- Purpose: a gold reflective skin that keeps sun off a rover's rear wall. The wall is a service door and must open without disturbing the skin.
- Datum: bottom edge of the wall, centreline, seen from inside; x to the right, y up, in mm.
- Wall: 278 wide up to y = 64, then 500 wide up to y = 179. The deck's top is at y = 181, and the 2 mm step between should be hidden.
- M3 countersunk heads, 6.3 seats: x = -130, 0, 130 at y = 173; x = ±110 at y = 7.
- M2.5 countersunk heads, 5.5 seats: x = ±246.5 at y = 83.
- Controls at y = 131, with collars that cover their hole edges: x = -130 (6.5 hole), -70 (22.3), 60 and 100 (12.2).
- Outdoors, dry; two a year.

If the skin belongs to the door, it has to leave every door screw free. I cut it from 0.2 mm metallised PET film and tape it to the wall. It follows the wall's outline but runs up to y = 181, which covers the step at the deck's edge.

The M3 holes are 7.0 mm, 0.7 over the countersinks, so a slightly misplaced film doesn't creep under a head. The two edge holes stay at 5.5 mm: they lie 3.5 mm from the side, and only 0.75 mm of film is left there.

Holes for the controls are 0.5 mm over the wall's, and the collars hide the difference. Laser cutting makes the outline and all eleven holes in one go, with no die to pay for.

CAD program (FreeCAD, mm):

```python
"""Rear foil. It leaves the wall's screws free, and comes off with the wall.
Here the wall's bottom edge lies at y = 139, so every y is 139 more than in the brief."""

import FreeCAD as App
import Part
from FreeCAD import Vector

HALF_W, BELLY_HALF_W = 250, 139
DECK_Z = 320
WING_Z = 203
BELLY_Z = 139
PAN_T = 1
SKIN_T = 2
FOIL_T = 0.2
BAR = 12
SUNK_EDGE_X = HALF_W - 3.5  # the skins' edge screws are M2.5, so that their seats stay inside the sheet
DECK_BAR_Z = DECK_Z - SKIN_T - BAR / 2
BELLY_BAR_Z = BELLY_Z + PAN_T + BAR / 2
BAR_FACE_X = (-130, 0, 130)
BELLY_FACE_X = (-110, 110)
WALL_EDGE_Z = 222
STOP_PLACE, SWITCH_PLACE, JACK_PLACE, AERIAL_PLACE = (-70, 270), (60, 270), (100, 270), (-130, 270)
SUNK_SEAT = {2: 4.4, 2.5: 5.5, 3: 6.3, 4: 9.4}  # countersinks, ISO 15065
Z = Vector(0, 0, 1)


def holes(mouths, along, d, depth):
    """Holes that start at the mouths and run along a direction."""
    return [Part.makeCylinder(d / 2, depth, m, along) for m in mouths]


def level(points, z):
    return [Vector(x, y, z) for x, y in points]


WALL_EDGE_SCREWS = [(s * SUNK_EDGE_X, WALL_EDGE_Z) for s in (-1, 1)]


def wall_outline(top):
    half = [(BELLY_HALF_W, BELLY_Z), (BELLY_HALF_W, WING_Z), (HALF_W, WING_Z), (HALF_W, top)]
    return half + [(-x, z) for x, z in reversed(half)]


def wall_screws(bar_z):
    return [(x, bar_z) for x in BAR_FACE_X] + [(x, BELLY_BAR_Z) for x in BELLY_FACE_X]


REAR_HOLES = ((STOP_PLACE, 22.3), (SWITCH_PLACE, 12.2), (JACK_PLACE, 12.2), (AERIAL_PLACE, 6.5))  # IEC 60947 button, two M12 bushes, SMA

outline = level(wall_outline(DECK_Z), 0)
foil = Part.Face(Part.makePolygon(outline + outline[:1])).extrude(Z * FOIL_T)
corners = [e for e in foil.Edges if abs(e.CenterOfMass.z - FOIL_T / 2) < 0.01]
foil = foil.makeFillet(1, corners)

cutters = holes(level(wall_screws(DECK_BAR_Z), 0), Z, SUNK_SEAT[3] + 0.7, FOIL_T)
cutters += holes(level(WALL_EDGE_SCREWS, 0), Z, SUNK_SEAT[2.5], FOIL_T)
for place, d in REAR_HOLES:
    cutters += holes(level([place], 0), Z, d + 0.5, FOIL_T)

result = foil.cut(cutters)
Part.show(result)
```
